An underwater inspection robot carries its two cameras on one horizontal member above its body. Design that member; we need two a year.

Measure x from its middle. Four uprights, each 20 x 20 mm, end under it at x = ±165 and ±495. Four guard bars of the same section butt against its front face at the same places. Each camera weighs about 0.7 kg and hangs below it at x = ±410, from a mount with two M5 screws 44 mm apart. A small trim weight sits on top, held by one M5 screw at x = 248.

Users will move the cameras and the weight and add instruments of their own. It lives in fresh water and gets knocked in handling. Nothing should stick out past the outer uprights.

Things meet this rail from below, from the front and on top, and their places will change. A plain tube would need new holes each time. I take 20 x 20 slotted bar in 6063-T6, black anodised, with a 6 mm slot on all four faces for M5 slot nuts. It matches the uprights, so ordinary corner brackets join them.

The length follows from the outer uprights: their outer faces are at 495 + 10 = 505 mm, so the bar is 1010 mm long and ends flush.

The load is small. A camera weighs 7 N and hangs 85 mm from the outer upright, in a span of 330 mm. That bends the bar by 7 x 85 x 245 / 330 = 440 N mm, so the slots and not the strength settle the section.

It is sawn from stock. No holes are drilled and the 4.2 mm core hole stays unthreaded, since nothing screws into the ends.

The model, in FreeCAD:

```python
"""Camera rail. It runs along z from its end at x = -505, so its middle is at z = 505.
The other lengths in the table, and the sizes behind them, are for the robot's other bars of this profile."""

import FreeCAD as App
import Part
from FreeCAD import Vector

BAR = 20  # slotted profile 20 x 20, slot 6, for M5 hammer nuts
HALF = BAR / 2
SLOT, LIP, SLOT_ROOM, SLOT_DEPTH = 6, 1.6, 11.4, 6
CORE, END_THREAD = 4.2, 15  # core hole, and the depth of the M5 thread in bars that are tapped, which this one is not
WIDTH, DEPTH, HEIGHT = 840, 300, 680
INNER_X = WIDTH / 2 - BAR
FRONT_Y, MID_Y, REAR_Y = HALF, 120, DEPTH - HALF  # the three rows of posts
CORNER_H = 210  # the four short front corners
BOOM_X, BOOM_Z = 165, HEIGHT + HALF  # the two bars that carry the camera frame
GANTRY_W, GANTRY_Y, GANTRY_Z = 1010, 450, 930  # the camera rail
GUARD_Y = 290
CARRIAGE_Y = 36
CARRIAGE_T = 12
STAY_D = 10
CASTER_POST = (70, 130)  # top, bottom
HOUSING_Z = 340
SADDLE_BOLT = 78
REAR_RAIL_Z = (HOUSING_Z + SADDLE_BOLT, HOUSING_Z - SADDLE_BOLT)


def profile_outline():
    root = SLOT_ROOM / 2 - 2.8
    flank = [(SLOT / 2, HALF), (SLOT / 2, HALF - LIP), (SLOT_ROOM / 2, HALF - LIP), (SLOT_ROOM / 2, HALF - 2 * LIP), (root, HALF - SLOT_DEPTH)]
    face = [(HALF - 0.8, HALF), *flank, *[(-x, y) for x, y in reversed(flank)], (0.8 - HALF, HALF)]
    return [turn(x, y) for turn in (lambda x, y: (x, y), lambda x, y: (-y, x), lambda x, y: (-x, -y), lambda x, y: (y, -x)) for x, y in face]


BAR_LENGTH = {
    "Long rail": 2 * INNER_X,
    "Side rail": DEPTH,
    "Post": HEIGHT - 2 * BAR,
    "Corner post": CORNER_H - BAR,
    "Corner rail": MID_Y - FRONT_Y - BAR,
    "Rear post": REAR_RAIL_Z[1] - HALF - BAR,
    "Centre bar": REAR_Y - HALF - CARRIAGE_Y - CARRIAGE_T / 2 + STAY_D / 2,
    "Carriage bar": MID_Y - HALF - CARRIAGE_Y - CARRIAGE_T,
    "Caster bar": MID_Y - HALF - CARRIAGE_Y - CARRIAGE_T - BAR,
    "Top caster post": CASTER_POST[0],
    "Bottom caster post": CASTER_POST[1],
    "Boom": GANTRY_Y + HALF,
    "Upright": GANTRY_Z - BOOM_Z - BAR,
    "Light rail": GANTRY_W / 2 - BOOM_X - HALF,
    "Camera rail": GANTRY_W,
    "Guard bar": GANTRY_Y - HALF - GUARD_Y,
}
name = "Camera rail"
tapped = False

length = BAR_LENGTH[name]
points = [Vector(x, y, 0) for x, y in profile_outline()]
profile = Part.Face(Part.makePolygon(points + points[:1]))
bar = profile.extrude(Vector(0, 0, length))
bar = bar.cut(Part.makeCylinder(CORE / 2, length))
if tapped:
    bar = bar.cut(Part.makeCylinder(2.5, END_THREAD))  # M5 in the core hole

result = bar
Part.show(result)
```
